Four of these close round a ball in a hand-held claw, so 120 are made a year. With the claw shut and the root pin as datum, the claw's axis lies 23.3 mm inward. The root turns on a 3.96 mm pin in a fork 8.4 mm wide. A pair of links, also 8.4 mm apart, drives it through 6 mm journals 28.4 mm outward and 13.6 mm forward. A gripping tip bolts to its outer side: the seat starts 8.6 mm outward and 105 mm forward and runs inward at 50.5° to the axis, with M3 screws 5.5 and 19 mm along it. The tip has a 6 mm deep toe from 27.5 mm onward. The finger must pass outside a 90 mm ball centred on the axis 63 mm forward, and stay within 51 mm outward. The tip may be knocked sideways with 15 N or held back in the swing plane with 41 N. Used indoors.

A straight arm would run through the ball, so the finger bows round it in three straight lengths: 43 mm at 64.5° outward, 65 mm at 6° inward and 55 mm at 50.5° inward. All lie in one plane, so it prints flat on its side in PLA, with the layers following the bow.

The bar is 8 mm thick, 0.2 mm clear on each side in fork and links. The first length bears most. If it were 8 mm square, 41 N in the swing plane would bend it with some 58 MPa, which may break it despite thick skins: PLA yields at some 50 MPa, so it would bear only about 35 N of the 41 N. The first two lengths are therefore 10 mm deep in the swing plane, which brings the 58 MPa down to 37 MPa and stays within the 11 mm bosses. A 15 N knock twists the first with some 11 MPa of shear. The last length bears about half the bending and stays 8 mm deep.

Bosses of 11 mm strengthen the bends and surround the 6.3 mm journal hole. The root is 10 mm round with a reamed 4 mm hole, because play there grows towards the tip. For the tip I cut a seat 2 mm deep. Its step backs the tip, and the remaining 6 mm lie level with the toe.

The part in build123d (millimetres):

```python
"""Finger. It lies on its side, with the root's pin at the origin, X outward and Y toward the tips."""

from math import cos, isclose, radians, sin
from build123d import *

EDGE = 0.5  # broken edges and lead-ins
CLEAR_HOLE = 3.4  # ISO 273, medium
PIN_HOLE = 4
PIN_R = 23.3  # from the claw's axis to the root's pin
HUB_Z = 44.5
BAR, BOSS_D = 8, 11  # the finger's thickness, also its last length's depth, and its bosses at knuckle and bends
BOW_DEPTH = 10  # of the first two lengths in the swing plane, where they bend most; the root is as round
ROOT_LENGTH, ROOT_ANGLE = 43, 64.5
BACK_LENGTH, BACK_ANGLE = 65, -6
NOSE_LENGTH, NOSE_ANGLE = 55, -50.5
NOSE_ROUND = 2  # where the tip's seat runs out
BOSS_BLEND = 3
CROOK_BLEND = 4
KNUCKLE_AT = 31.5  # from the root's pin to the links' pin
JOURNAL_HOLE = 6.3
JOURNAL_LEAD = 0.3  # on journals and on every pivot's hole


def step(length, angle):
    return Vector(length * sin(radians(angle)), length * cos(radians(angle)))


ROOT = Vector(PIN_R, HUB_Z)
KNUCKLE = ROOT + step(KNUCKLE_AT, ROOT_ANGLE)
FIRST_BEND = ROOT + step(ROOT_LENGTH, ROOT_ANGLE)
SECOND_BEND = FIRST_BEND + step(BACK_LENGTH, BACK_ANGLE)
TIP_FROM = 32  # from the second bend
TIP_LENGTH = 35
TIP_HOLES = (5.5, 19)  # from its back edge
TIP_SHOULDER = 2  # the step on the finger that it lies against
TIP_SEAT = BAR / 2 - TIP_SHOULDER  # from the finger's centre line


def nose_place(along, out):
    """A place on the finger's last length, in the finger's frame: X toward the point, Z outward."""
    way, normal = step(1, NOSE_ANGLE), step(1, NOSE_ANGLE + 90)
    return Plane(SECOND_BEND - ROOT + way * along + normal * out, x_dir=way, z_dir=normal).location


def end_face(builder, end):
    """The lowest (0) or highest (-1) face."""
    return builder.faces().sort_by(Axis.Z)[end]


def rims(builder):
    return end_face(builder, 0).outer_wire().edges() + end_face(builder, -1).outer_wire().edges()


def mouth(builder, end):
    return end_face(builder, end).inner_wires().edges()


def on_circle(vertices, centre, diameter):
    """The corners at which a boss meets its bars."""
    return vertices.filter_by(lambda vertex: isclose((Vector(vertex) - centre).length, diameter / 2, abs_tol=1e-4))


root, knuckle, first, second = Vector(0, 0), KNUCKLE - ROOT, FIRST_BEND - ROOT, SECOND_BEND - ROOT
corners = [root, first, second, second + step(NOSE_LENGTH, NOSE_ANGLE)]
with BuildPart() as finger:
    with BuildSketch() as outline:
        # three straight lengths, the first with the root as its round end, and bosses blended into them
        for start, end, depth in zip(corners, corners[1:], (BOW_DEPTH, BOW_DEPTH, BAR)):
            SlotCenterPoint((start + end) / 2, end, depth)
        fillet(outline.vertices().sort_by_distance(first - Vector(BOW_DEPTH / 2, 0))[0], CROOK_BLEND)
        with Locations(knuckle, first, second):
            Circle(BOSS_D / 2)
        for centre in (knuckle, first, second):
            fillet(on_circle(outline.vertices(), centre, BOSS_D), BOSS_BLEND)
        # seat for the tip
        with Locations(Pos(nose_place(TIP_FROM, TIP_SEAT).position) * Rot(0, 0, 90 - NOSE_ANGLE)):
            Rectangle(TIP_LENGTH, BAR, align=(Align.MIN, Align.MAX), mode=Mode.SUBTRACT)
        fillet(outline.vertices().sort_by(Axis.Y)[-1], NOSE_ROUND)
    extrude(amount=BAR / 2, both=True)
    chamfer(rims(finger), EDGE)
    # the root runs on its pin's shoulder, the knuckle on the links' journals
    with Locations(root):
        Hole(PIN_HOLE / 2)
    with Locations(knuckle):
        Hole(JOURNAL_HOLE / 2)
    chamfer(mouth(finger, 0) + mouth(finger, -1), JOURNAL_LEAD)
    # screw holes for the tip
    with Locations(*[nose_place(TIP_FROM + x, TIP_SEAT) for x in TIP_HOLES]):
        Hole(CLEAR_HOLE / 2, BAR)

result = finger.part
```
